In a ball launcher one spinning wheel drives a ball along a fixed surface below it. Design that surface. The datum is the bore's axis, at the point under the wheel's centre.

- The wheel is 56 mm across and 16 wide, with its axis 45 mm above the bore. Balls are 40.0 to 40.6 mm and should be squeezed by about 3 mm.
- At the nip the ball's centre should be close to the bore's axis.
- The ball must roll on the surface without slipping, and leave along the bore at up to 113 km/h.
- The housing's floor is 36.8 mm below the axis. Lengthwise, screw posts across the housing leave 19.5 mm of room behind the nip and as much ahead.
- A cross pin, 7 mm at its middle, holds the part 28.5 mm below the axis. Its sockets begin 13.2 mm to each side.
- It wears, and must be replaceable.
- 4,000 a year.

Grip and some give are both wanted, so the block is moulded in natural rubber: 26 mm wide, 36 long and 20.5 high. Its underside is 0.3 mm above the middle of the housing's floor, so pin and floor share the squeeze.

The wheel's tread comes down to 17 mm above the axis. I put the groove's floor 20 mm below it. The gap is 37 mm, so a 40 mm ball is squeezed by 3 and runs close to the axis. The groove's radius is 21 mm, 1 mm more than the ball's, so it guides the ball sideways without wedging it.

At the entry the groove starts about 2.2 mm lower and rises, so the ball is not stopped by an edge. From about 3 mm before the nip to 7 mm past it, the floor bends away to a fall of 6°, so that the rubber does not kick the ball upward. The exit angle needs a test.

The cross hole is 6.9 mm and grips the pin.

The model, in FreeCAD:

```python
"""Friction block. The origin is on the bore's axis, 54 mm behind the point under the wheel's centre; y runs up and z forward, the way the ball leaves."""

import math
import FreeCAD as App
import Part
from FreeCAD import Vector

BALL_D = 40
THROW_Y = 45
THROW_Z = 54
THROW_D = 56
PINCH = 3
BLOCK_W = 26
BLOCK_L = 36
BLOCK_LOW = -36.5
BLOCK_TOP = -16
BUSH_Y = -28.5
BUSH_D = 7
BLOCK_CREST, BLOCK_CREST_R, BLOCK_FALL = THROW_Z + 2, 100, 6


def tan(angle):
    return math.tan(math.radians(angle))


back, front, r = THROW_Z - BLOCK_L / 2, THROW_Z + BLOCK_L / 2, BALL_D / 2 + 1
block = Part.makeBox(BLOCK_W, BLOCK_TOP - BLOCK_LOW, BLOCK_L, Vector(-BLOCK_W / 2, BLOCK_LOW, back))
block = block.makeFillet(2, [e for e in block.Edges if e.BoundBox.YLength > 1])

floor = THROW_Y - THROW_D / 2 - BALL_D + PINCH
axis_y = floor + r


def at(radius, z):
    """A point of the groove's section, by its distance from the groove's axis."""
    return Vector(0, axis_y + radius, z)


def on_arc(z, radius, angle):
    """A point on an arc that leaves the groove's straight part at z, after a turn by angle."""
    a = math.radians(angle)
    return at(r + radius * (1 - math.cos(a)), z + radius * math.sin(a))


lead = math.degrees(math.atan2(2.6, 7))
z0 = back + 6 + 10 * tan(lead / 2)
z1 = BLOCK_CREST - BLOCK_CREST_R * tan(BLOCK_FALL / 2)
lead_arc = [on_arc(z0, 10, -lead), on_arc(z0, 10, -lead / 2), at(r, z0)]
crest_arc = [at(r, z1), on_arc(z1, BLOCK_CREST_R, BLOCK_FALL / 2), on_arc(z1, BLOCK_CREST_R, BLOCK_FALL)]
mouth_back = at(r + 2.6, back - 1)
mouth_front = at(r + (front + 1 - BLOCK_CREST) * tan(BLOCK_FALL), front + 1)

section = Part.Wire([
    Part.makeLine(at(0, back - 1), mouth_back),
    Part.makeLine(mouth_back, lead_arc[0]),
    Part.Arc(*lead_arc).toShape(),
    Part.makeLine(lead_arc[2], crest_arc[0]),
    Part.Arc(*crest_arc).toShape(),
    Part.makeLine(crest_arc[2], mouth_front),
    Part.makeLine(mouth_front, at(0, front + 1)),
    Part.makeLine(at(0, front + 1), at(0, back - 1)),
])
groove = Part.Face(section).revolve(Vector(0, axis_y, 0), Vector(0, 0, 1), 360)

bush = Part.makeCylinder((BUSH_D - 0.1) / 2, 2 * BLOCK_W, Vector(-BLOCK_W, BUSH_Y, THROW_Z), Vector(1, 0, 0))

result = block.cut(groove).cut(bush)
Part.show(result)
```
